- This upright shaft joins a balance's pan to the pillar of its weighing mechanism. Heights count from the pillar's top face, which has an M4 thread 10 mm deep.
- A cone with a 5 mm bore, 19 mm long, slides on the shaft. A DIN 6799 clip, size 3.2 and 0.6 mm thick, stops its top at 27.5 mm.
- A spring, 9 mm outside and 7.6 mm inside, pushes the cone up with 6.7 N. It is 15 mm long when fitted, and its upper end is at 19.5 mm.
- The pan's support sits on the cone, with the roof of its socket at 30.4 mm. Overloaded, it should sink 1.5 mm and land on a fixed collar.
- The shaft passes a 14 mm hole in a fixed shield, between 3.5 and 5 mm, and must not touch it.
- Worst load: 20.6 N from a 2 kg bottle and the pan, possibly off centre.
- Magnets lie some 100 mm away, so it must not be magnetic. Ethanol is used above it.
- Yearly need: 3,000.

Apart from one cross hole, this part is round about a single axis, so it is turned, from 10 mm bright bar. Stainless 303 cuts freely, resists ethanol and is practically non-magnetic.

The flange keeps the bar's 10 mm. Its lower face seats on the pillar and its upper face, at 4.5 mm, carries the spring. It clears the shield's hole by 2 mm all round. Below it is an 8 mm M4 stud, relieved to 3 mm under the flange so that the face seats flat. A 2 mm cross hole takes a tommy bar for tightening.

The stem is 4.95 mm thick, which gives the cone 0.05 mm of play to slide. A groove 0.7 mm wide, from 27.5 mm up, takes the clip.

The end, at 29.5 mm, is a fault. The socket's roof meets it after 0.9 mm, before the support reaches the collar, so the shaft takes the whole 20.6 N. Losing 0.6 mm would only let it meet the roof just as the support lands, so it must lose 0.8 mm and end at 28.7 mm. That leaves 0.2 mm under the roof, and 0.5 mm of stem above the groove, which is ample for the spring's 6.7 N on the clip. The collar stands on moulded and cast parts, whose tolerances can use up the 0.2 mm, so this gap is to be checked on assembled balances. If it closes, the support's socket must be made deeper, since the groove leaves the shaft little more to lose. The effect of an off-centre bottle on the stem is to be tested.

The part in OpenSCAD (millimetres):

```openscad
// Pan shaft. The pillar's top face lies at z = 66 (CELL_TOP), so z is 66 more than the brief's heights.

$fn = 96;

SHAFT_D = 10;
SHAFT_STUD = 8;
SHAFT_FLANGE = 70.5;
SHAFT_TOP = 95.5;
TOMMY_Z = 68.2;
STEM_D = 4.95;
CLIP_GROOVE = [3.2, 0.7];
CONE = [[5.5, 86.5], [4.1, 93.5]];  // r, z
CELL_TOP = 66;

eps = 0.01;

module tube(d, bore, z0, z1) {
    rotate_extrude()
        translate([bore / 2, z0])
            square([(d - bore) / 2, z1 - z0]);
}

tip = CELL_TOP - SHAFT_STUD;
stem = STEM_D / 2;
groove_d = CLIP_GROOVE[0];
groove_w = CLIP_GROOVE[1];

difference() {
    rotate_extrude()
        polygon([
            [0, tip], [1.5, tip], [2, tip + 0.5],  // M4
            [2, CELL_TOP - 1.5], [1.5, CELL_TOP - 1.5], [1.5, CELL_TOP],
            [SHAFT_D / 2, CELL_TOP], [SHAFT_D / 2, SHAFT_FLANGE],
            [stem, SHAFT_FLANGE], [stem, SHAFT_TOP - 0.3],
            [stem - 0.3, SHAFT_TOP], [0, SHAFT_TOP]
        ]);

    tube(SHAFT_D, groove_d, CONE[1][1], CONE[1][1] + groove_w);  // DIN 6799

    translate([0, 0, TOMMY_Z])
        rotate([0, 90, 0])
            cylinder(r = 1, h = SHAFT_D + 2 * eps, center = true);
}
```
